We need a lid for the inspection hole in the robot's wrist gear case. Through it a fitter looks at the gears and their grease.

The hole is 22 mm across, in the middle of a flat machined pad at least 55 mm wide and 57 long on the aluminium case. The pad has six M4 threads, in two rows 42 mm apart. In each row they are spaced 21 mm. A rubber gasket, 1 mm thick and squeezed to 0.8, lies between. The lid must press it evenly enough to keep grease in and solvent mist out. There is no pressure to speak of behind it. The outside is sprayed over and wiped with thinner, so there should be nothing for paint to build up in. Yearly need: 400.

This is a flat plate, so laser cutting makes it whole, holes included, and no tool has to be paid for. 6061-T6 matches the aluminium case and takes the same paint.

I make it 54 × 54 mm, just inside the pad, with 4 mm corner radii. The six clearance holes are 4.5 mm and sit 6 mm from the edges, so a 7 mm screw head stays 2.5 mm inside. No two neighbouring screws along a side are more than 42 mm apart. At 3 mm thickness the plate spans that and still presses the gasket, as there is only grease behind it. Ordinary cap screws hold it. Their heads stand 4 mm proud, so some paint will gather round them and has to be wiped off.

CAD program (FreeCAD, mm):

```python
"""Access cover."""

import FreeCAD as App
import Part
from FreeCAD import Vector


def both_sides(*spots):
    return [(side * x, y) for x, y in spots for side in (1, -1)]


CLEARANCE = {3: 3.4, 4: 4.5, 5: 5.5, 6: 6.6, 8: 9, 10: 11, 12: 13.5, 16: 17.5, 20: 22}
ACCESS_COVER = (54, 54)
ACCESS_T = 3
ACCESS_SCREWS = (4, both_sides((21, 21), (21, 0), (21, -21)))  # diameter, spots


def oblong(width, height, corner, thickness):
    box = Part.makeBox(width, height, thickness, Vector(-width / 2, -height / 2, 0))
    uprights = [e for e in box.Edges if e.BoundBox.ZLength > thickness / 2]
    return box.makeFillet(corner, uprights)


def drilled(shape, screws, depth):
    """Clearance holes above a joint face."""
    d, spots = screws
    holes = [Part.makeCylinder(CLEARANCE[d] / 2, depth + 2, Vector(x, y, -1)) for x, y in spots]
    return shape.cut(holes)


cover = oblong(*ACCESS_COVER, 4, ACCESS_T)
cover = drilled(cover, ACCESS_SCREWS, ACCESS_T)

result = cover
Part.show(result)
```
